This part holds the thigh of an above-knee amputee and passes the load to the leg below. No two are alike; we need 400 a year, each from a limb scan.

Heights are from the underside of its closed end. This limb in its silicone liner measures, front to back by across, 108 x 109 mm at 102 mm, 119 x 121 at 162 and 131 x 131 at 222. The liner's three lips seal on the wall between 62 and 81 mm. A one-way valve for a 12 mm hole vents the room under them, on the medial side. A foam cup fills the end up to 42 mm.

A 71 mm flange lies below the end and a 67 mm plate inside it, its lower edge bevelled to 62 mm. Four M6 screws on a 36 mm square join them through sleeves 12 mm across and 10 mm long. Plate, sleeves and screws are bedded airtight in epoxy, so that the room under the lips holds its suction.

The wearer weighs 125 kg; bending reaches 220 N m, in a stumble, before the knee yields. The upper edge meets soft tissue and, at the rear medial side, the seat bone.

A one-off shape from a scan suits powder printing in PA12: no mould, and the wall can vary freely. It is printed standing on its end.

The wall is 4 mm, with 0.5 mm of room round the liner. Toward the closed end, where the section is smallest, it thickens to 8 mm. Where it is back at 4 mm, 57 mm up, the outside is about 107 mm across: 220,000 / 32,100 = 6.9 MPa. The corner at the floor sees more, to be tested.

The floor is 10 mm thick, as long as the sleeves, so the screws clamp metal and the nylon doesn't creep under them. The sleeve holes are 12.4 mm to allow for printing. A rounded corner 3 mm high joins floor and wall.

The valve hole is centred 51 mm up, between cup and lips, and square to the leaning wall. The brim rolls outward by 10 mm to a round edge, and widens to 24 mm under the seat bone. It stands higher on the lateral side.

CAD program (CadQuery, mm):

```python
"""Socket of a left leg. z runs up from the knee's axis, and the underside of the closed end lies at z = 68; x points to the rear, y to the medial side."""

import math
import cadquery as cq

THIGH = (  # z, front x, rear x
    (68, -36.5, 36.5, 0, 36.5, 2, 2), (78, -41.5, 41.5, 0, 41.5, 2, 2),
    (92, -48.5, 45, -1.5, 46.5, 2, 2), (115, -55, 49, -3, 52, 2, 2), (170, -62, 55, -3, 59, 2, 2), (230, -68, 60, -3, 65, 2.1, 2.1),
    (290, -74, 66, -3, 70, 2.2, 2.2), (360, -81, 74, -3, 76, 2.2, 2.2))
SOCKET_WALL = 4
SOCKET_STOUT, SOCKET_EASE, SOCKET_FLOOR_T, SOCKET_FILLET = 8, 125, 10, 3  # the wall at the closed end, the z up to which it thins, the floor and its corner
BRIM_Z = 295
BRIM_SLOPE = 18
BRIM_FLARE, SEAT_FLARE, SEAT_ANGLE = 10, 24, 35  # the brim rolls outward, and widens to a seat for the ischium, medial of the rear
LINER_LIPS = (130, 138, 146)
LINER_LIP_W = 3
SUCTION_Z, SUCTION_TILT, SUCTION_D = 119, 9, 12  # vents the room under the lips, on the medial side
SOCKET_SQUARE = 36
SOCKET_SLEEVE_D = 12
PRINT_FIT = 0.4


def sin(a):
    return math.sin(math.radians(a))


def cos(a):
    return math.cos(math.radians(a))


def tan(a):
    return math.tan(math.radians(a))


def row_at(rows, s):
    """The row at s, on curves that pass through the given rows and never overshoot them."""
    k = min(max(sum(r[0] <= s for r in rows) - 1, 0), len(rows) - 2)
    rate = lambda i: [(v - u) / (rows[i + 1][0] - rows[i][0]) for u, v in zip(rows[i], rows[i + 1])]
    slope = lambda i: [2 * p * q / (p + q) if p * q > 0 else 0 for p, q in zip(rate(max(i - 1, 0)), rate(min(i, len(rows) - 2)))]
    h = rows[k + 1][0] - rows[k][0]
    t = min(max((s - rows[k][0]) / h, 0), 1)
    return [(1 + 2 * t) * (1 - t) ** 2 * a + t * (1 - t) ** 2 * h * p + t * t * (3 - 2 * t) * b + t * t * (t - 1) * h * q for a, b, p, q in zip(rows[k], rows[k + 1], slope(k), slope(k + 1))]


SOCKET_END, SOCKET_FLOOR = THIGH[0][0], THIGH[0][0] + SOCKET_FLOOR_T
SUCTION = cq.Plane(
    origin=(row_at(THIGH, SUCTION_Z)[3], row_at(THIGH, SUCTION_Z)[4], SUCTION_Z),
    xDir=(1, 0, 0),
    normal=(0, cos(SUCTION_TILT), -sin(SUCTION_TILT)),
)
ROUND_LIMB = range(0, 360, 15)  # angles from the rear toward the medial side


def limb_point(angle, z, depth, lift=0.0):
    """A point at depth under the socket's skin at z; lift raises it."""
    _, front, rear, crown, half, power, _ = row_at(THIGH, z)
    full = (abs(cos(angle)) ** power + abs(sin(angle)) ** power) ** (-1 / power)
    return cq.Vector(crown + ((rear - front) / 2 - depth) * full * cos(angle), (half - depth) * full * sin(angle), z + lift)


def limb_rings(profile):
    """Rings round the limb; profile gives their section at an angle, as rows for limb_point."""
    meridians = [[limb_point(angle, *row) for row in profile(angle)] for angle in ROUND_LIMB]
    return [
        cq.Wire.assembleEdges([cq.Edge.makeSpline(list(ring), periodic=True, parameters=list(range(len(ring) + 1)))])
        for ring in zip(*meridians)
    ]


def skin(rings):
    """The smooth face through the rings, without the flat ends of the loft."""
    return next(face for face in cq.Solid.makeLoft(rings).Faces() if face.geomType() != "PLANE")


def steps(start, end, count):
    return [start + (end - start) * k / count for k in range(count + 1)]


def socket_wall(z):
    stout = SOCKET_FLOOR + SOCKET_FILLET
    return SOCKET_WALL + (SOCKET_STOUT - SOCKET_WALL) * (1 + cos(180 * min(max((z - stout) / (SOCKET_EASE - stout), 0), 1))) / 2


def socket_profile(angle):
    """Its bands: up the outside, over the rolled brim, and down the inside to the floor."""
    flare = BRIM_FLARE + (SEAT_FLARE - BRIM_FLARE) * cos((angle - SEAT_ANGLE) / 2) ** 12
    neck, half = BRIM_Z - row_at(THIGH, BRIM_Z)[4] * sin(angle) * tan(BRIM_SLOPE) - flare, SOCKET_WALL / 2
    level = LINER_LIPS[-1] + 2 * LINER_LIP_W
    upper = [level + (neck - level) * sin(a) for a in steps(0, 90, 8)[1:]]
    roll = lambda r: [(neck, SOCKET_WALL - flare + r * cos(a), r * sin(a)) for a in steps(0, 90, 6)]
    edge = [(neck, SOCKET_WALL - flare - half * sin(a), flare - half - half * cos(a)) for a in steps(0, 180, 6)]
    lower = [SOCKET_FLOOR + SOCKET_FILLET + (level - SOCKET_FLOOR - SOCKET_FILLET) * t**1.5 for t in steps(0, 1, 10)]
    corner = [(SOCKET_FLOOR + SOCKET_FILLET * (1 - sin(a)), SOCKET_STOUT + SOCKET_FILLET * (1 - cos(a)) * 2 / 3) for a in steps(0, 90, 4)]
    outside, inside = [(z, 0) for z in (*steps(SOCKET_END, level, 10), *upper)], [(z, socket_wall(z)) for z in (*lower, *upper)[::-1]]
    return outside, roll(flare - SOCKET_WALL), edge, roll(flare)[::-1], inside, corner


bands = [limb_rings(lambda angle: socket_profile(angle)[k]) for k in range(len(socket_profile(0)))]
shell = cq.Shell.makeShell([
    cq.Face.makeFromWires(bands[0][0], []),
    *[skin(rings) for rings in bands],
    cq.Face.makeFromWires(bands[-1][-1], []),
])

sleeves = (
    cq.Workplane("XY", origin=(0, 0, SOCKET_END))
    .rarray(SOCKET_SQUARE, SOCKET_SQUARE, 2, 2)
    .circle((SOCKET_SLEEVE_D + PRINT_FIT) / 2)
    .extrude(SOCKET_FLOOR_T + SOCKET_FILLET)
)
suction_hole = cq.Workplane(SUCTION).workplane(offset=1).circle(SUCTION_D / 2).extrude(-2 * SOCKET_WALL)

result = cq.Workplane(obj=cq.Solid.makeSolid(shell)).cut(sleeves).cut(suction_hole)
```
